- Rotor shaft of a 5000 rpm servo motor; it drives a belt pulley directly.
- Datum: mounting face, plus into the motor.
- Pulley: 16 j6 from -40 to 0, key 5 x 5 x 25 flush with the tip, M5 centre thread.
- Optional shaft seal, 17 mm bore, between 0 and 7 mm.
- Bearings: bore 17 from 9 to 21, held both ways; bore 12 from 89 to 99, held on the shaft.
- Two magnet cores, bore 20, from 40 to 71.5 together, on one 4 x 4 x 25 key at mid-length.
- Encoder: 8 mm bore with a flat 3.5 mm from the axis, from 110 to 122, clamped by an M4 centre screw.
- Key, cores and encoder must line up in angle.
- Loads: 350 N turning and 600 N at times, both at -20; 180 N axial; 3.61 Nm.
- 10,000 a year.

Every neighbour has to slide on from an end, so the diameters rise from both tips to a 23 mm collar between the front bearing and the cores. The bar is 42CrMo4, turned in two set-ups, with the seats ground between 60 degree centres.

The worst notches are the 16.4 mm ring groove in front of the first bearing and the shoulder behind it. At the groove 600 N x 29 mm gives 40 MPa nominal, and the shoulder sees the same. A notch factor of 3 makes it 120 MPa, which this steel carries easily. The factor of 3 doesn't cover a sharp inner corner at the shoulder, though, and no grinding wheel can cut one. So this corner and those at the cores, the neck behind them, the rear bearing and the encoder have a radius of 0.3 mm: it brings the factor at the shoulder to about 2.7, and clears the neighbours' chamfers of 0.4 mm or more. The corner at the mounting face, where 600 N x 20 mm gives 30 MPa nominal, is rounded too; its step is only 0.25 mm high, so the radius there is 0.2 mm. Further ring grooves hold the cores and the rear bearing.

The seal runs on a ground 17 mm land with a gentle lead-in from 16.5 mm. The free lip is narrower than that, so the edge of the 0.25 mm step at the mounting face could nick it, as could the keyway's edges: the seal goes on over a thin sleeve, 16.8 mm outside, that covers the shaft end up to the step; its bore has a chamfer of 0.25 mm at that end, to clear the corner's radius. The pulley's keyway is 3 mm deep and 0.03 mm narrower than the key, so the key sits tight. Both keyways and the encoder's flat face the same way, so one milling set-up cuts all three and fixes their angles.

The part in FreeCAD (millimetres):

```python
"""Shaft."""

from math import radians, sqrt, tan
import FreeCAD as App
import Part
from FreeCAD import Vector

SHAFT_D, SHAFT_END = 16, 40
KEY_W, KEY_L, KEYWAY_DEPTH = 5, 25, 3
KEYWAY_W = KEY_W - 0.03
FRONT_BORE = 17
FRONT_W = 12
FRONT_BEARING_Z = 9
FRONT_SHOULDER_Z = FRONT_BEARING_Z + FRONT_W
HOUSING_END = 141
WELL_FLOOR = -37
FLOOR_T = 3
REAR_BORE = 12
REAR_W = 10
SPRING_H = 2
FLOOR_Z = HOUSING_END + WELL_FLOOR
REAR_BEARING_Z = FLOOR_Z - FLOOR_T - SPRING_H - REAR_W
SHEETS = 51
SHEET_T = 0.5
STACK_Z = 43
STACK_L = SHEETS * SHEET_T
STACK_END = STACK_Z + STACK_L
CORE_BORE = 20
CORE_RIM_T = 3
CORE_L = STACK_L / 2
ROTOR_KEY = (4, 25)
ROTOR_KEYWAY = 2.5
SEAL_LAND_D, SHOULDER_D = FRONT_BORE - 0.05, 16.5  # the shaft seal's land, 17 h11, and where its lead-in starts
COLLAR_D, NECK_D, STUB_D, STUB_END, STUB_FLAT, STUB_FLAT_L = 23, 16, 8, 122, 3.5, 10
SEAT_CORNER_R, FACE_CORNER_R = 0.3, 0.2  # inner corners: at the shoulders, and at the low step in the mounting face
FRONT_RING = (16.4, 1.2, 1.3)  # shaft ring SW 17: groove diameter, thickness, groove width
CORE_RING, REAR_RING = (19.2, 1.2, 1.3), (11.5, 1, 1.1)  # SW 20 and DIN 471, 12 mm
CORE_RING_Z = STACK_END + CORE_RIM_T + 0.2  # the cores are bonded against the collar; their ring leaves room for their sintered lengths
SHAFT_HOLES = {"tip": (5, 13, 17, 8), "stub": (4, 10, 13, 5.4)}  # thread, its length, drilled depth, mouth of the 60 degree centre
ENCODER_Z = 111
TAP_DRILL = {2: 1.6, 3: 2.5, 4: 3.3, 5: 4.2}


def lean(height, angle):
    return height * tan(radians(angle))


def section(corners):
    """Half a section through the z axis, from corners (radius, z), or (radius, z, rounding) where a square one is rounded; the last one is sharp."""
    points = [Vector(c[0], 0, c[1]) for c in corners]
    edges = []
    last = points[-1]
    for i, c in enumerate(corners):
        if len(c) > 2:
            to_last = (points[i - 1] - points[i]).normalize() * c[2]
            to_next = (points[i + 1] - points[i]).normalize() * c[2]
            start, end = points[i] + to_last, points[i] + to_next
            middle = points[i] + (to_last + to_next) * (1 - sqrt(0.5))
            edges.append(Part.makeLine(last, start))
            edges.append(Part.Arc(start, middle, end).toShape())
            last = end
        else:
            edges.append(Part.makeLine(last, points[i]))
            last = points[i]
    return Part.Face(Part.Wire(edges))


def revolve(face):
    return face.revolve(Vector(0, 0, 0), Vector(0, 0, 1), 360)


def ring_section(bore, outside, z0, z1):
    return section([(bore / 2, z0), (outside / 2, z0), (outside / 2, z1), (bore / 2, z1)])


def blind_hole(d, depth, thread=0, length=0):
    """What a drill, and a tap after it, take out from z = 0 toward +z."""
    mouth = [(thread / 2, 0), (thread / 2, length), (d / 2, length)] if thread else [(d / 2, 0)]
    return revolve(section([(0, 0), *mouth, (d / 2, depth), (0, depth + lean(d / 2, 20))]))


def facing_front(z):
    return App.Placement(Vector(0, 0, z), App.Rotation(Vector(1, 0, 0), 180))


def shaft_seats():
    """The ground seats: diameter, from, to."""
    return {"end": (SHAFT_D, -SHAFT_END, 0), "land": (SEAL_LAND_D, 0, FRONT_BEARING_Z - FRONT_RING[2]), "front": (FRONT_BORE + 0.01, FRONT_BEARING_Z, FRONT_SHOULDER_Z),
            "core": (CORE_BORE - 0.02, STACK_Z - CORE_RIM_T, STACK_END + CORE_RIM_T + 3), "rear": (REAR_BORE + 0.01, REAR_BEARING_Z, ENCODER_Z - 1), "stub": (STUB_D - 0.02, ENCODER_Z - 1, STUB_END)}


def shaft_corners():
    """Corners (radius, z) from the tip to the collar, and from the encoder's end to the collar; the inner ones are rounded."""
    end, land, front, core, rear, stub = ((d / 2, z0, z1) for d, z0, z1 in shaft_seats().values())
    collar, shoulder, neck = COLLAR_D / 2, SHOULDER_D / 2, NECK_D / 2
    drive = [(end[0] - 0.5, end[1]), (end[0], end[1] + 0.5), (end[0], end[2], FACE_CORNER_R), (shoulder, 0), (land[0], lean(land[0] - shoulder, 75)), (land[0], land[2]), (front[0], front[1]),
             (front[0], front[2], SEAT_CORNER_R), (collar - 0.3, front[2]), (collar, front[2] + 0.3)]
    back = [(stub[0] - 0.5, stub[2]), (stub[0], stub[2] - 0.5), (stub[0], stub[1], SEAT_CORNER_R), (rear[0] - 0.5, rear[2]), (rear[0], rear[2] - 0.5), (rear[0], rear[1], SEAT_CORNER_R), (neck - 0.3, rear[1]), (neck, rear[1] - 0.3),
            (neck, core[2] + 1, SEAT_CORNER_R), (core[0] - 0.4, core[2] + 1), (core[0], core[2]), (core[0], core[1], SEAT_CORNER_R), (collar - 0.3, core[1]), (collar, core[1] - 0.3)]
    return drive, back


def ring_grooves():
    """Diameter, from and to of the grooves for the three shaft rings."""
    core, rear = CORE_RING_Z, REAR_BEARING_Z + REAR_W
    return [(FRONT_RING[0], FRONT_BEARING_Z - FRONT_RING[2], FRONT_BEARING_Z), (CORE_RING[0], core, core + CORE_RING[2]), (REAR_RING[0], rear, rear + REAR_RING[2])]


def centre_hole(thread, length, depth, mouth):
    hole = blind_hole(TAP_DRILL[thread], depth, thread, length)
    return hole.fuse(Part.makeCone(mouth / 2, 0, lean(mouth / 2, 60))).removeSplitter()


def keyway(length, width, x, z, depth):
    """A slot along z, centred on z, from its floor at x outward."""
    side, straight = width / 2, (length - width) / 2
    a, b = Vector(x, -side, z - straight), Vector(x, -side, z + straight)
    c, d = Vector(x, side, z + straight), Vector(x, side, z - straight)
    wire = Part.Wire([
        Part.makeLine(a, b),
        Part.Arc(b, Vector(x, 0, z + length / 2), c).toShape(),
        Part.makeLine(c, d),
        Part.Arc(d, Vector(x, 0, z - length / 2), a).toShape(),
    ])
    return Part.Face(wire).extrude(Vector(depth, 0, 0))


drive, back = shaft_corners()
shaft = revolve(section([(0, -SHAFT_END), *drive, *back[::-1], (0, STUB_END)]))
for d, z0, z1 in ring_grooves():
    shaft = shaft.cut(revolve(ring_section(d, COLLAR_D, z0, z1)))
shaft = shaft.cut(centre_hole(*SHAFT_HOLES["tip"]).translated(Vector(0, 0, -SHAFT_END)))
shaft = shaft.cut(centre_hole(*SHAFT_HOLES["stub"]).transformed(facing_front(STUB_END).toMatrix()))
# keyway, open at the tip
shaft = shaft.cut(keyway(2 * KEY_L, KEYWAY_W, SHAFT_D / 2 - KEYWAY_DEPTH, -SHAFT_END, KEYWAY_DEPTH + 1))
# in line with it, the keyway that clocks the poles and the flat that clocks the encoder
shaft = shaft.cut(keyway(ROTOR_KEY[1], ROTOR_KEY[0], CORE_BORE / 2 - ROTOR_KEYWAY, STACK_Z + CORE_L, ROTOR_KEYWAY))
shaft = shaft.cut(Part.makeBox(STUB_D, STUB_D, STUB_FLAT_L, Vector(STUB_FLAT, -STUB_D / 2, STUB_END - STUB_FLAT_L)))

result = shaft.removeSplitter()
Part.show(result)
```
